On a 20 mm cross axle in a robot's swing arm, this collar keeps a roller's bearing at its distance from the arm. Measured from the track's middle plane, the arm plate's outer face is at 26 mm and the bearing's inner ring, 27 mm across its outside, begins at 44 mm; from 36 mm outward the roller turns round the collar with a 36 mm opening. An M12 nut tightened to 40 N m clamps the whole stack through it. It stands still, in mud and water, and 40 are needed a year.

The collar's length is the gap, 18 mm, and its bore of 20.2 mm slides over the axle. What remains to choose is the wall and the material.

The nut pulls with 40 / (0.2 × 0.012) = 16.7 kN. An outside of 26 mm stays just inside the bearing's inner ring, so it cannot rub on seal or outer ring, and clears the turning roller by 5 mm all round. With 0.5 mm chamfers the end face is 25 mm across, or 170 mm², which gives 98 MPa.

Mild steel S235 carries that with more than twice in hand. A plastic spacer would creep and let the nut go slack. The collar is turned, drilled and parted from bar, then zinc-plated against the wet.

The part in FreeCAD (millimetres):

```python
"""Approach collar. z = 0 is its end on the arm plate, 26 mm from the track's middle plane; z points outward."""

import FreeCAD as App
import Part
from FreeCAD import Vector

ROLLER_GAP = 11
FRAME_IN, PLATE_T, ARM_IN = 28, 5, 21
FRAME_OUT, ARM_OUT = FRAME_IN + PLATE_T, ARM_IN + PLATE_T
ROLLER_SEAT = FRAME_OUT + ROLLER_GAP
SPACER_D = 26
SPACER_BORE = 20.2

bore = SPACER_BORE
d = SPACER_D
length = ROLLER_SEAT - ARM_OUT
edge = 0.5

part = Part.makeCylinder(d / 2, length)
part = part.makeChamfer(edge, [e for e in part.Edges if isinstance(e.Curve, Part.Circle)])
part = part.cut(Part.makeCylinder(bore / 2, length + 2, Vector(0, 0, -1)))

result = part
Part.show(result)
```
